Hot R134a at up to 20 bar leaves a chiller's compressor through this line, and because the compressor sways on rubber mounts while the other end is fixed, the line must give without cracking at its brazed ends. The fixed end is a solder cross for 6.35 mm tube, its socket 8 mm deep and opening backward 13 mm behind the cross's centre; from that centre the compressor's stub has its mouth 30 mm back, 40 mm inboard and 43.75 mm down, opens forward and takes 10 mm of the same tube. A shelf lies 14.7 mm above the centre, the cover 13.5 mm outboard, the compressor's side 28 mm inboard and a valve 119 mm back; a 6.35 mm bypass tube drops straight from the cross and turns back 82 mm below the centre; each year 2,000 are needed.

Between the two sockets there are only 62 mm in a straight line. A tube that short would be stiff, and every start and stop of the compressor would work on its brazed joints. So the line takes a detour: about 100 mm back along the compressor's side, down, forward again, inboard, and back into the stub. That makes some 290 mm of tube, which spreads the sway over its whole length, with legs in all three directions so that it can give each way.

The loop turns down about 8 mm before the valve, and turns inboard about 8 mm behind the bypass tube.

It is bent from one length of 6.35 x 0.8 mm copper tube, so the only joints are the two at its ends. Copper bends easily and brazes to cross and stub. At 20 bar the wall sees 2 x 4.75 / (2 x 0.8) = 6 MPa, so nearly all of its strength is left for the movement.

The part in build123d (millimetres):

```python
"""Discharge line. The origin is the tube's end in the cross, 5 mm behind the cross's centre; x points back, y inboard, z up."""

from math import cos, radians, tan
from build123d import *

CUT = Mode.SUBTRACT
FRONT = 30
SHEET = 1.5
STUB_Y = -58
DISCHARGE_X = 172
DISCHARGE_Z = 125
AIR_Z = 100
FRAME_X = FRONT + SHEET
TUBE_PITCH = 25
ROW = TUBE_PITCH * cos(radians(30))
FIN_X = FRAME_X + 1.5 + ROW
TUBES = [(FIN_X + (-1) ** i * ROW / 2, AIR_Z + (5.5 - i) * TUBE_PITCH / 2) for i in range(12)]
LAP = 10
LINE = (6.35, 0.8, 10)
CAP_Y = -76.5
CAP_COIL_PITCH = 2.6
CAP_COIL_TURNS = 8.25
LINE_Y = CAP_Y - CAP_COIL_PITCH * CAP_COIL_TURNS
CROSS = (142, LINE_Y, TUBES[0][1])
BEND_X, LOOP_X = 154, 250  # the discharge loop takes up the compressor's sway
DISCHARGE_PATH = [(CROSS[0] + 5, *CROSS[1:]), (LOOP_X, *CROSS[1:]), (LOOP_X, LINE_Y, DISCHARGE_Z), (BEND_X, LINE_Y, DISCHARGE_Z),
                  (BEND_X, STUB_Y, DISCHARGE_Z), (DISCHARGE_X + LAP, STUB_Y, DISCHARGE_Z)]


def centre_line(path, radius):
    """Straights and bends through the corners of path, from its first point as origin."""
    points = [Vector(p) - Vector(path[0]) for p in path]
    end = points[0]
    with BuildLine() as line:
        for a, b, c in zip(points, points[1:], points[2:]):
            come, go = (b - a).normalized(), (c - b).normalized()
            back = radius * tan(radians(come.get_angle(go) / 2))
            if (b - come * back - end).length > 0.001:
                Line(end, b - come * back)
            end = b + go * back
            TangentArc(b - come * back, end, tangent=come)
        Line(end, points[-1])
    return line.wire()


def bent_tube(path, d, wall, radius):
    with BuildPart() as tube:
        with BuildSketch(Plane((0, 0, 0), z_dir=Vector(path[1]) - Vector(path[0]))):
            Circle(d / 2)
            Circle(d / 2 - wall, mode=CUT)
        sweep(path=centre_line(path, radius))
    return tube.part


result = bent_tube(DISCHARGE_PATH, *LINE)
```
